- Fixed foot of a 160 kg palletizing arm; 300 a year, dusty halls.
- Datum: underside on the waist axis, +x rearward, mm.
- Pedestal: four M20 at (±250, ±350), Ø16 pins at (360, ±205).
- Waist reducer seats at z 360: spigot Ø394, 16 M12 on Ø430. Its gear's bearing, Ø175 × 18, has its top at z 321.
- Motor hangs at (0, 160), face at z 270, 256 long: spigot Ø114.3, four M12 on Ø200, shaft seal Ø95.
- Cable tube Ø110 on the axis; seal Ø130 × 12, top at z 300.
- Two stop posts, Ø50, at (418, 35) and (418, 145), seated at z 360; 80 kN sideways in a crash.
- Access plates 300 × 160 at x −385 and 450, centred at z 144.
- Switch bracket: x −305, M6 at y ±18, z 295.
- Cable harness: a stay and two clips hang from a bridge in the room, underside at z 156; M6 at x 47.5, y ±18, −185 and −240.
- A drum turns above z 330, between radii 282 and 328.
- Waist torque: 7,800 N m peak.

The base must house a motor, seal a gear chamber above it and take a crash load at the rear. That is a hollow shape with many seats, so I cast it in grey iron in sand and machine the seats.

The round wall is 20 mm thick and leaves a room of 342 mm radius for motor and cables. A ceiling at z 278 to 300 separates it from the gears, with a thicker pad where the motor is bolted on. The foot is 50 mm thick and 800 mm square with cut corners. Its underside is relieved by 8 mm in a cross, so it stands on four corners beside the screws.

The bearing's outer ring sees a load that stands still, so its seat is 175.02 mm and the ring slides in. The posts sit 70 mm deep in bosses of 106 mm; a web joins the bosses, and two ribs tie them to the neck. Both windows are 256 × 120 mm, inside the plates' screws.

CAD program (FreeCAD, mm):

```python
"""Base."""

import math
import FreeCAD as App
import Part
from FreeCAD import Vector

DRAFT = 1.2
LEAD = 0.6
PUSH = 0.02
SPOT = 2  # depth of the spot faces under screw heads on castings
PITCH = {3: 0.5, 4: 0.7, 5: 0.8, 6: 1, 8: 1.25, 10: 1.5, 12: 1.75, 16: 2, 20: 2.5}
CLEAR = {3: 3.4, 4: 4.5, 5: 5.5, 6: 6.6, 8: 9, 10: 11, 12: 13.5, 16: 17.5, 20: 22}


def polar(r, angle):
    return r * math.cos(math.radians(angle)), r * math.sin(math.radians(angle))


def circle_of(count, d, start=0):
    return [polar(d / 2, start + 360 * k / count) for k in range(count)]


def corners(x, y, centre=(0, 0)):
    return [(centre[0] + i * x, centre[1] + j * y) for i, j in ((1, 1), (-1, 1), (-1, -1), (1, -1))]


def facing(at, x_dir, z_dir):
    """The placement of a plane at a point, with its own X and its normal."""
    return App.Placement(at, App.Rotation(x_dir, z_dir.cross(x_dir), z_dir, "ZXY"))


XZ = App.Placement(Vector(0, 0, 0), App.Rotation(Vector(1, 0, 0), 90))
YZ = facing(Vector(0, 0, 0), Vector(0, 1, 0), Vector(1, 0, 0))
CENTRE = [(0, 0)]


class BASE:
    foot = 800
    cut = 135
    foot_t = 50
    spot = 32
    wall_r = 362
    room_r = 342
    deck_r = 412
    deck_flat = 388
    deck = 260
    deck_t = 22
    neck_r = 298
    neck = 325
    front = 385
    rear = 450
    panel_z = 144
    ceiling = 278
    motor_seat = 270
    floor = 300
    top = 360
    register = 10
    bearing_top = 321
    bridge_z = 156
    bridge_t = 24


BASE_BOLTS, SPARE_HOLES, JACK_SCREWS, LIFTING_HOLES = corners(250, 350), corners(350, 250), corners(303, 303), corners(276, 276)
BASE_DOWELS = [(360, 205), (360, -205)]


class PANEL:
    width = 300
    height = 160
    window = (256, 120)
    screws = corners(138, 62)


NECK_PAD, HOME_EYE = 305, (0, 43)  # the home switch stands on the base's neck and looks up at the stop dog
DECK_GROMMET = (-NECK_PAD - HOME_EYE[1], 0)  # for its lead
WAIST_GREASE = [(-150, 0), (0, -150)]


class WAIST:
    """Hollow cycloidal reducer, size 320C"""
    module = 2.5
    pinion = 26
    wheel = 102
    spigot = 394
    case_bolts = circle_of(16, 430, 11.25)


WAIST_MOTOR_AT = (0, WAIST.module * (WAIST.pinion + WAIST.wheel) / 2)
GEAR_BEARING = (140, 175, 18)  # 61828, under the centre gear
GEAR_SEAT = GEAR_BEARING[1] + PUSH  # H7: the outer ring stands still under its load and slides in


class SLIDER:
    """The waist's end stop"""
    at = (418, 90)
    posts = [(0, 55), (0, -55)]
    post = 50
    spigot = 70
    boss = 106
    web = 50


class TUBE:
    d = 110


class BIG_MOTOR:
    spigot = 114.3
    bolts = circle_of(4, 200, 45)


class WAIST_PINION:
    seal = (72, 95, 10)


SEAL_DEPTH = 20
BRACKET_SCREWS = [(-18, -30), (18, -30)]
WAIST_BUNDLE = 30


class STAY:
    """Two stays hold the harness above and below the waist, with slack between them"""
    off = WAIST_BUNDLE / 2 + 2.5


BRIDGE_X = STAY.off - BRACKET_SCREWS[0][1]
BRIDGE_CLIPS = [(BRIDGE_X, -185), (BRIDGE_X, -240)]


def around(nodes):
    """Each node between its neighbours."""
    return zip(nodes[-1:] + nodes[:-1], nodes, nodes[1:] + nodes[:1])


def corner(before, node, after):
    """The point of a corner, the ways back, on and between them, and half the angle."""
    point = Vector(node[0], node[1], 0)
    back = (Vector(before[0], before[1], 0) - point).normalize()
    on = (Vector(after[0], after[1], 0) - point).normalize()
    return point, back, on, (back + on).normalize(), back.getAngle(on) / 2


def outline(*nodes):
    """A face from corners (x, y) and rounded corners (x, y, r)."""
    turns, edges = [], []
    for before, node, after in around(nodes):
        if len(node) == 3:
            r = node[2]
            point, back, on, inward, half = corner(before, node, after)
            length = r / math.tan(half)
            turns.append((point + back * length, point + inward * (r / math.sin(half) - r), point + on * length))
        else:
            turns.append((Vector(node[0], node[1], 0),))
    for turn, following in zip(turns, turns[1:] + turns[:1]):
        if len(turn) == 3:
            edges.append(Part.Arc(*turn).toShape())
        if (following[0] - turn[-1]).Length > 1e-6:
            edges.append(Part.LineSegment(turn[-1], following[0]).toShape())
    return Part.Face(Part.Wire(edges))


def above(z):
    return App.Placement(Vector(0, 0, z), App.Rotation())


def below(z):
    """A face that looks down; holes on it keep their X and Y."""
    return App.Placement(Vector(0, 0, z), App.Rotation(Vector(1, 0, 0), 180))


def spots(face, points):
    flip = -1 if face.Rotation.multVec(Vector(0, 0, 1)).z < -0.999 else 1
    return [face * App.Placement(Vector(x, flip * y, 0), App.Rotation()) for x, y in points]


def turned(*profile):
    """A solid of revolution about Z from (radius, z) corners."""
    face = outline(*profile).rotated(Vector(0, 0, 0), Vector(1, 0, 0), 90)
    return face.revolve(Vector(0, 0, 0), Vector(0, 0, 1), 360)


def prism(face, start, end, plane=above(0)):
    block = face.translated(Vector(0, 0, start)).extrude(Vector(0, 0, end - start))
    return block.transformed(plane.toMatrix())


def shrunk(nodes, step):
    """The rounded corners of a convex outline, with its edge moved inwards."""
    moved = []
    for before, node, after in around(nodes):
        point, back, on, inward, half = corner(before, node, after)
        point = point + inward * (step / math.sin(half))
        moved.append((point.x, point.y, node[2] - step))
    return moved


def drafted(nodes, start, end, edge=0):
    """A cast block that narrows from the level start up to the level end, where its edge is rounded."""
    step = (end - start) * math.tan(math.radians(DRAFT))
    low = outline(*nodes).translated(Vector(0, 0, start))
    high = outline(*shrunk(nodes, step)).translated(Vector(0, 0, end))
    block = Part.makeLoft([low.OuterWire, high.OuterWire], True, True)
    if edge:
        block = block.makeFillet(edge, [e for e in block.Edges if e.CenterOfMass.z > end - 0.01])
    return block


def drafted_disc(r, centre, start, end):
    """A round cast block that narrows from the level start to the level end."""
    height = abs(end - start)
    return Part.makeCone(r, r - height * math.tan(math.radians(DRAFT)), height, Vector(centre[0], centre[1], start), Vector(0, 0, end - start))


def rounded_corners(width, height, r, centre=(0, 0)):
    return [(x, y, r) for x, y in corners(width / 2, height / 2, centre)]


def rounded(width, height, r, centre=(0, 0)):
    return outline(*rounded_corners(width, height, r, centre))


def sink(face, points, *profile):
    tool = turned((0, 0), *profile, (0, profile[-1][1]))
    return [tool.transformed(spot.toMatrix()) for spot in spots(face, points)]


def drill(face, points, d, depth):
    return sink(face, points, (d / 2, 0), (d / 2, -depth))


def seat(face, points, d, depth):
    """A bored or reamed hole with its lead-in."""
    return sink(face, points, (d / 2 + LEAD, 0), (d / 2, -LEAD), (d / 2, -depth))


def dowel_hole(face, points, d, depth):
    """Blind and reamed, with the drill's point."""
    return sink(face, points, (d / 2 + LEAD, 0), (d / 2, -LEAD), (d / 2, -depth), (0.1, -depth - 0.3 * d))


def tap(face, points, size, depth):
    """A blind thread, with the tap drill two pitches deeper."""
    core = (size - PITCH[size]) / 2
    return sink(face, points, (size / 2, 0), (size / 2, -depth), (core, -depth), (core, -depth - 2 * PITCH[size]))


FRONT_PANEL = facing(Vector(-BASE.front, 0, BASE.panel_z), Vector(0, -1, 0), Vector(-1, 0, 0))
REAR_PANEL = facing(Vector(BASE.rear, 0, BASE.panel_z), Vector(0, 1, 0), Vector(1, 0, 0))
NECK_FACE = facing(Vector(-NECK_PAD, 0, BASE.neck), Vector(0, -1, 0), Vector(-1, 0, 0))
STOP_POSTS = [(SLIDER.at[0], SLIDER.at[1] + y) for _, y in SLIDER.posts]


def foot_outline():
    a, b = BASE.foot / 2, BASE.foot / 2 - BASE.cut
    return [(x, y, 15) for x, y in ((a, -b), (a, b), (b, a), (-b, a), (-a, b), (-a, -b), (-b, -a), (b, -a))]


def base_room():
    """The hollow of the base, with both windows"""
    b, under = BASE, BASE.deck - BASE.deck_t
    room = turned((0, 0), (b.room_r, 0), (b.room_r, under, 12), (b.neck_r - 10, under), (b.neck_r - 18, under + 8), (b.neck_r - 18, b.floor - 10), (b.neck_r - 26, b.floor - 2),
                  (225, b.floor - 2, 10), (205, b.ceiling), (0, b.ceiling))
    for panel in (FRONT_PANEL, REAR_PANEL):
        room = room.fuse(prism(rounded(*PANEL.window, 20), -20, 0, panel))
        room = room.fuse(prism(rounded(290, 160, 20), -150, -20, panel))
    for x, y in ((b.foot + 20, 370), (370, b.foot + 20)):  # it stands on its four corners
        room = room.fuse(Part.makeBox(x, y, 8, Vector(-x / 2, -y / 2, 0)))
    room = room.removeSplitter()
    room = room.cut(prism(rounded(184, 184, 30, WAIST_MOTOR_AT), b.motor_seat, b.floor))
    room = room.cut(prism(rounded(44, b.bridge_t, 4, (BRIDGE_X, b.bridge_z + b.bridge_t / 2)), -34, b.room_r, XZ))
    return room.removeSplitter()


def base_body():
    b, under = BASE, BASE.deck - BASE.deck_t
    body = turned((0, b.foot_t), (b.wall_r + 12, b.foot_t), (b.wall_r, b.foot_t + 12), (b.wall_r, under, 10), (b.deck_r, under, 4), (b.deck_r, b.deck, 4), (b.neck_r + 2, b.deck, 35),
                  (b.neck_r, b.neck, 5), (245, b.neck), (240, b.neck + 5), (238, b.top), (194, b.top), (192, b.floor, 6), (101, b.floor, 4), (100, b.bearing_top), (81, b.bearing_top), (80, b.floor), (0, b.floor))
    body = body.common(Part.makeBox(2 * b.deck_flat, 2 * b.deck_flat, b.top, Vector(-b.deck_flat, -b.deck_flat, 0)))
    body = body.cut(drafted_disc(38.5, WAIST_MOTOR_AT, b.top + 1, b.floor - 2))  # room for the pinion
    blocks = [drafted(foot_outline(), 0, b.foot_t, 4)]
    blocks += [drafted_disc(SLIDER.boss / 2, post, under + 2, b.top) for post in STOP_POSTS]  # they carry the end stop; a web and two ribs tie them to each other and to the neck
    length = abs(STOP_POSTS[0][1] - STOP_POSTS[1][1])
    blocks.append(drafted(rounded_corners(SLIDER.web, length, 4, (b.deck_flat - 4 + SLIDER.web / 2, SLIDER.at[1])), under + 2, b.top))
    blocks += [drafted(rounded_corners(150, 30, 4, (x - 90, y)), under + 4, b.neck - 8, 3) for x, y in STOP_POSTS]
    blocks.append(prism(rounded(72, b.neck - b.deck, 4, (0, (b.deck - b.neck) / 2 - 6)), -20, 0, NECK_FACE))
    blocks.append(prism(rounded(330, under - b.foot_t + 10, 4, (0, b.panel_z)), 6 - b.front, b.rear - 6, YZ))
    blocks += [prism(rounded(PANEL.width + 8, PANEL.height + 8, 8), -6, 0, panel) for panel in (FRONT_PANEL, REAR_PANEL)]
    for block in blocks:
        body = body.fuse(block).removeSplitter()
    return body


def base_casting():
    return base_body().cut(base_room()).removeSplitter()


b = BASE
holes = [
    drill(below(0), BASE_BOLTS + SPARE_HOLES, CLEAR[20], b.foot_t),
    drill(above(b.foot_t), BASE_BOLTS + SPARE_HOLES, b.spot, SPOT),
    drill(below(0), JACK_SCREWS, 16, b.foot_t),
    dowel_hole(below(0), BASE_DOWELS, 16, 22),
    seat(above(b.top), CENTRE, WAIST.spigot, b.register),
    seat(above(b.bearing_top), CENTRE, GEAR_SEAT, GEAR_BEARING[2]),
    seat(above(b.top), STOP_POSTS, SLIDER.post, SLIDER.spigot),
    tap(above(b.top - SLIDER.spigot), STOP_POSTS, 12, 24),
    seat(above(b.floor), CENTRE, 130, 12),
    drill(above(b.floor), CENTRE, TUBE.d + 4, b.floor - b.motor_seat),
    drill(below(b.motor_seat), [WAIST_MOTOR_AT], WAIST_PINION.seal[0] + 1, b.floor - b.motor_seat),
    seat(below(b.motor_seat), [WAIST_MOTOR_AT], BIG_MOTOR.spigot, 5),
    seat(below(b.motor_seat + 5), [WAIST_MOTOR_AT], WAIST_PINION.seal[1], SEAL_DEPTH - 5),
    tap(below(b.motor_seat), [(x, y + WAIST_MOTOR_AT[1]) for x, y in BIG_MOTOR.bolts], 12, 20),
    drill(below(b.ceiling), WAIST_GREASE, 8, b.floor - b.ceiling),
    drill(below(b.bridge_z), BRIDGE_CLIPS + [(BRIDGE_X, x) for x, _ in BRACKET_SCREWS], 6, b.bridge_t),
    tap(above(b.top), WAIST.case_bolts, 12, 23),
    drill(above(b.deck), LIFTING_HOLES, 16, b.deck_t),
    drill(above(b.deck), [DECK_GROMMET], 20, 40),
    tap(NECK_FACE, BRACKET_SCREWS, 6, 13),
]
for panel in (FRONT_PANEL, REAR_PANEL):
    holes.append(tap(panel, PANEL.screws, 6, 12))

base = base_casting()
for tools in holes:
    base = base.cut(tools)

result = base.removeSplitter()
Part.show(result)
```
